- Turns the input shaft of a reduction gear that bends a robot's wrist. A belt brings the power from a small motor.
- Belt: HTD 5M, 9 mm wide. The motor's pulley has 18 teeth, and a flange on its inner side only.
- Reduction wanted: about 1.2:1.
- Shaft: 14 mm, with a key 5 mm wide that stands 2 mm proud. 12 mm of its length is free for the part, measured from the gear outward, and there is no thread in its end.
- Load: 1.7 N m at peak, at up to 3,700 rpm, in both directions with frequent reversals.
- Room: 60 mm in diameter. A cover closes 1.5 mm beyond the shaft's end.
- Dry and closed in. 200 a year.

With 18 teeth on the motor, 1.2:1 asks for 21.6, so I take 22 and get 1.22:1. That makes the pulley 33.9 mm across its teeth. Belt pull is only 1.7 N m / 17.5 mm = 97 N, so aluminium will do, and it keeps down the inertia that the motor must reverse. It is turned from 6061-T6 bar, and the grooves are milled.

The pulley uses all 12 mm of the shaft. A flange of 38.9 mm takes 1.6 mm of that, and 10.4 mm is left for the 9 mm belt. One flange, at the outer end, is enough, because the motor's pulley guards the belt's other edge. It is flared by 9° to lead the belt in.

A key carries the torque. As the shaft has no end thread, an M3 set screw opposite the key holds the pulley in place. Its hole starts in a tooth groove, and the screw sits below the belt.

The part in build123d (millimetres):

```python
"""Bend pulley."""

import math
from typing import NamedTuple
from build123d import *

class Side(NamedTuple):
    """A face square to an axis: the way it looks, its level, and the frame if it is tilted. Points on it are (x, y), (x, z) or (y, z)."""
    way: str
    level: float
    tilt: Location = Location()

    def at(self, u=0, v=0, up=0):
        axis, sign = self.way[1], int(self.way[0] + "1")
        w = self.level + sign * up
        origin = {"X": (w, u, v), "Y": (u, w, v), "Z": (u, v, w)}[axis]
        return self.tilt * Plane(origin, (0, 1, 0) if axis == "X" else (1, 0, 0), [sign * (k == axis) for k in "XYZ"]).location


class Cut(NamedTuple):
    """A machined feature: it starts at `above` over its side and ends at `depth` under it."""
    kind: str
    name: str
    side: Side
    size: object
    depth: float
    at: tuple
    above: float = 0
    cored: float = 0
    lead: float = 0
    pilot: float = 0
    angles: tuple = ()


class Servo(NamedTuple):
    """A housed AC servo motor, with its flange face on z = 0 and its shaft along +z."""
    square: float
    length: float
    cap: tuple
    spigot: tuple
    circle: float
    screw: int
    flange: float
    shaft: tuple
    key: tuple


class Pulley(NamedTuple):
    """An HTD 5M pulley, with its flange on z = 0. A hub (diameter, level) reaches to the shoulder that an end screw draws it against; a recess takes that screw."""
    teeth: int
    width: float
    bore: float
    key: tuple = ()
    hub: tuple = ()
    recess: tuple = ()

    @property
    def outside(self):
        return round(self.teeth * BELT_PITCH / math.pi - 2 * BELT_CORD, 1)


LEAD = 0.5
PITCH = {3: 0.5, 4: 0.7, 5: 0.8, 6: 1, 8: 1.25, 10: 1.5, 12: 1.75, 16: 2, 18: 1, 20: 1.5, 25: 1.5}
TAP_DRILL = {3: 2.5, 4: 3.3, 5: 4.2, 6: 5, 8: 6.8, 10: 8.5, 12: 10.2, 16: 14, 18: 17, 20: 18.5, 25: 23.5}
CLEAR = {3: 3.4, 4: 4.5, 5: 5.5, 6: 6.6, 8: 9, 10: 11, 12: 13.5, 16: 17.5}


def polar(r, angle, centre=(0, 0)):
    return centre[0] + r * math.cos(math.radians(angle)), centre[1] + r * math.sin(math.radians(angle))


def circle_of(count, d, start=0, centre=(0, 0)):
    return tuple(polar(d / 2, start + 360 * k / count, centre) for k in range(count))


def about(centre, du, dv):
    return centre[0] - du / 2, centre[0] + du / 2, centre[1] - dv / 2, centre[1] + dv / 2


def drilled(name, side, d, depth, at, sunk=0):
    return Cut("drill", name, side, d, depth, at, lead=sunk)


def spotted(name, side, d, at, above):
    return Cut("spot", name, side, d, 0, at, above)


def tapped(name, side, m, depth, at, through=False):
    return Cut("tap", name, side, m, depth + 2 * PITCH[m] * through, at, pilot=depth + 3 * PITCH[m])


WRIST_MOTOR = Servo(60, 92, (46, 23), (50, 3), 70, 5, 7, (14, 19), (5, 2))  # ordered with a short shaft
BELT_PITCH = 5
BELT_CORD = 0.57
BELT_GROOVE = (3.3, 2.1)
PULLEY_FLANGE = (2.5, 1.6)  # the two flanges of a drive lie on opposite sides, 1.3 farther apart than the belt is wide
ROLL_PULLEY = Pulley(54, 19, 59)
BEND_PULLEY = Pulley(22, 12, 14, WRIST_MOTOR.key)
ROLL_PULLEY_SCREWS = circle_of(4, 69, 45)
ACROSS = {"X": Plane.YZ, "Y": Plane.XZ, "Z": Plane.XY}
CUT = Mode.SUBTRACT


def rounded_path(points, close=True):
    """Lines through (u, v) or (u, v, radius), with an arc at each corner that has a radius."""
    spots, edges, turns = [Vector(p[0], p[1]) for p in points], [], []
    for k, (p, b) in enumerate(zip(points, spots)):
        if len(p) < 3 or not p[2]:
            turns.append((b, None, b))
            continue
        back, ahead = (spots[k - 1] - b).normalized(), (spots[(k + 1) % len(spots)] - b).normalized()
        half = math.acos(back.dot(ahead)) / 2
        turns.append((b + back * (p[2] / math.tan(half)), b + (back + ahead).normalized() * (p[2] / math.sin(half) - p[2]), b + ahead * (p[2] / math.tan(half))))
    for k, (start, middle, end) in enumerate(turns):
        if middle is not None:
            edges.append(Edge.make_three_point_arc(start, middle, end))
        if close or k + 1 < len(turns):
            edges.append(Edge.make_line(end, turns[(k + 1) % len(turns)][0]))
    return Wire(edges)


def outline(points):
    face = Face(rounded_path(points))
    return face if face.normal_at().Z > 0 else -face


def rect(box, r=0):
    u0, u1, v0, v1 = box
    return outline(((u0, v0, r), (u1, v0, r), (u1, v1, r), (u0, v1, r)))


def oblong(long, wide, r):
    """A rectangle about the origin with round corners, or with round ends."""
    if 2 * r < wide:
        return rect(about((0, 0), long, wide), r)
    with BuildSketch() as sketch:
        SlotOverall(long, wide)
    return sketch.sketch


def prism(sketch, axis, start, end, mode=Mode.ADD, draft=0, on=Location()):
    """Extrudes a sketch along an axis, from one level to another."""
    normal = Vector(*(k == axis for k in "XYZ"))
    plane = Plane(on * Pos(normal * start) * ACROSS[axis].location)
    way = plane.z_dir * ACROSS[axis].z_dir.dot(normal) * math.copysign(1, end - start)
    faces = [plane.location * face for face in sketch.faces()]
    if draft:
        inset = abs(end - start) * math.tan(math.radians(draft))
        rims = [face.outer_wire() for face in faces]
        return add([Solid.make_loft([rim, Pos(way * abs(end - start)) * rim.offset_2d(-inset)], ruled=True) for rim in rims], mode=mode)
    return extrude(faces, abs(end - start), dir=way, mode=mode)


def turned(profile, axis="Z", at=(0, 0), mode=Mode.ADD, on=Location()):
    """Revolves a profile of (radius, level) or (radius, level, corner radius) about an axis."""
    place = on * Side("+" + axis, 0).at(*at)
    section = profile if isinstance(profile, Face) else outline(profile)
    return revolve((place * Plane.XZ.location) * section, Axis(place.position, place.z_axis.direction), mode=mode)


def stepped(start, outside, inside=(), lead=LEAD):
    """The profile of a turned piece from lists of (diameter, up to level), with a chamfer on each outer corner."""
    def chain(steps):
        levels = [start, *(level for _, level in steps)]
        return [(d / 2, level) for (d, _), a, b in zip(steps, levels, levels[1:]) for level in (a, b)]

    points = chain(outside) + chain(inside or ((0, outside[-1][1]),))[::-1]
    profile = []
    for k, point in enumerate(points):
        here = Vector(*point)
        back, ahead = Vector(*points[k - 1]) - here, Vector(*points[(k + 1) % len(points)]) - here
        size = min(lead, back.length / 3, ahead.length / 3)
        if point[0] and size > 0.15 and ahead.cross(back).Z > 0:
            profile += [(round(p.X, 3), round(p.Y, 3)) for p in (here + back.normalized() * size, here + ahead.normalized() * size)]
        else:
            profile.append(point)
    return tuple(profile)


def cutter(cut):
    """What one cut takes away, with its side on z = 0."""
    top, r = cut.above, cut.size / 2
    if cut.kind == "spigot":
        profile = ((cut.cored / 2, 0), (r, 0), (r, top), (cut.cored / 2, top))
    elif cut.kind == "cone":
        profile = ((0, 0), (r + cut.lead, 0), (r, top), (0, top))
    elif cut.kind in ("tap", "ream"):
        core = TAP_DRILL[cut.size] / 2 if cut.kind == "tap" else r - 0.1
        profile = ((0, top), (r, top), (r, -cut.depth), (core, -cut.depth), (core, -cut.pilot), (0, -cut.pilot - 0.6 * core))
    elif cut.lead:
        profile = ((0, top), (r + cut.lead, top), (r, -cut.lead), (r, -cut.depth), (0, -cut.depth))
    else:
        profile = ((0, top), (r, top), (r, -cut.depth), (0, -cut.depth))
    return Solid.revolve(Plane.XZ.location * outline(profile), 360, Axis.Z)


def machine(cuts):
    """Takes the machined features off the piece that is being built."""
    for cut in cuts:
        if cut.kind == "flat":
            sign = int(cut.side.way[0] + "1")
            prism(rect(cut.size, 8), cut.side.way[1], cut.side.level + sign * cut.above, cut.side.level - sign * cut.depth, CUT, on=cut.side.tilt)
        elif cut.kind == "slot":
            for point, angle in zip(cut.at, cut.angles):
                prism(oblong(*cut.size), "Z", 0, -cut.depth, CUT, on=cut.side.at(*point) * Rot(0, 0, angle))
        else:
            tool = cutter(cut)
            add([cut.side.at(*point) * tool for point in cut.at], mode=CUT)


ROLL_PULLEY_SEAT = 6


def pulley_profile(pulley):
    """The flange is flared by 9 degrees, to lead the belt in."""
    rim, flange, lead = pulley.outside + 2 * PULLEY_FLANGE[0], PULLEY_FLANGE[1], 0.3
    start, outside = 0, [(rim, flange), (pulley.outside, pulley.width)]
    if pulley.hub and pulley.hub[1] < 0:
        start, outside = pulley.hub[1], [(pulley.hub[0], 0), *outside]
    elif pulley.hub:
        outside.append(pulley.hub)
    profile = stepped(start, outside, [*filter(None, [pulley.recess]), (pulley.bore, outside[-1][1])], lead)
    return tuple((pulley.outside / 2 + 0.5, flange) if point == (round(rim / 2 - lead, 3), flange) else point for point in profile)


def set_screw_level(pulley):
    return (pulley.width + PULLEY_FLANGE[1]) / 2


def pulley_cuts(pulley):
    if pulley == ROLL_PULLEY:
        side = Side("-Z", ROLL_PULLEY_SEAT)
        return [spotted("screw seats", side, 6, ROLL_PULLEY_SCREWS, ROLL_PULLEY_SEAT + 1), drilled("screws", side, CLEAR[3], pulley.width - ROLL_PULLEY_SEAT + 1, ROLL_PULLEY_SCREWS)]
    if pulley.hub:
        return []
    floor, place = pulley.outside / 2 - BELT_GROOVE[1], ((0, set_screw_level(pulley)),)
    start = min(floor - 0.5, pulley.bore / 2 + 8)
    return [spotted("way for the set screw", Side("-X", -start), 3.2, place, floor - start + 3), tapped("set screw", Side("-X", -start), 3, start - pulley.bore / 2, place, True)]


size = BEND_PULLEY

with BuildPart() as wheel:
    turned(pulley_profile(size))
    with BuildSketch(Plane.XY.offset(PULLEY_FLANGE[1])):
        with PolarLocations(size.outside / 2 - BELT_GROOVE[1] + 4, size.teeth):
            SlotOverall(8, BELT_GROOVE[0])
    extrude(amount=size.width, mode=CUT)
    if size.key:
        prism(rect((0, size.bore / 2 + size.key[1] + 0.3, -size.key[0] / 2, size.key[0] / 2)), "Z", -size.width, 2 * size.width, CUT)
    machine(pulley_cuts(size))

result = wheel.part
```
